A 2 kg humanoid figure drives about on a desk on two small wheels and a ball. Design the wheel's hub.

- Shaft: 3 mm, with a flat 1 mm from its centre. It reaches 11 mm out of the gear motor's face and turns with 0.06 N m, 0.2 N m at peak.
- The wheel's middle lies 8 mm from the motor's face.
- Tyre: a rubber O-ring, 24 mm inside and 3 mm thick. The wheel should roll on about 30 mm.
- It turns in a slot 11 mm wide and 32 mm long in the figure's floor, centred on the wheel.
- Load: 10 N on each wheel.
- It must not slip on the shaft or shed its tyre; it need not come off the motor again.
- 240 a year.

At 10 N a wheel almost any plastic is strong enough, so the hub is sintered in PA12 and left unpainted.

It is 27 mm across and 8 mm wide, which leaves 1.5 mm to each side of the slot. The groove's floor is 24.6 mm across. The 24 mm ring has to stretch by 2.5% to sit in it, and that grip holds it on without glue.

A printed bore can't be trusted to fit a 3 mm shaft closely. The D-shaped hole is therefore 0.15 mm larger all round, and epoxy fills the gap. The shaft reaches 7 mm into the hub, so 0.2 N m puts about 2 MPa on the bond (133 N on 66 mm²), and the flat backs it up.

Six 4.4 mm holes lighten the web, and leave 3.6 mm of material round the bore and 2.6 mm under the tyre.

The model, in build123d:

```python
"""Desk wheel."""

from build123d import *

BOND = 0.3
DESK_WHEEL_D = 30
DESK_WHEEL_W = 8
DESK_TYRE = 3
CUT = Mode.SUBTRACT


def slab(outline, z0, z1, mode=Mode.ADD, on=Plane.XY):
    """Extrudes a sketch between two heights above a plane."""
    extrude(on.offset(z0) * outline, z1 - z0, dir=on.z_dir, mode=mode)


def d_shaft():
    with BuildSketch() as sketch:
        Circle((3 + BOND) / 2)
        with Locations((0, 2 + BOND / 2)):
            Rectangle(4, 2, mode=CUT)
    return sketch.sketch


DESK_RIM_R = (DESK_WHEEL_D - DESK_TYRE) / 2

with BuildPart() as part:
    Cylinder(DESK_RIM_R, DESK_WHEEL_W)
    chamfer(part.edges().filter_by(GeomType.CIRCLE), 1.2)
    Torus(DESK_RIM_R + 0.4, DESK_TYRE / 2 + 0.1, mode=CUT)  # the groove stretches the tyre
    with PolarLocations(7.5, 6):
        Cylinder(2.2, DESK_WHEEL_W, mode=CUT)
    slab(d_shaft(), -DESK_WHEEL_W / 2, DESK_WHEEL_W / 2, CUT)  # the N20's 3 mm D shaft

result = part.part
```
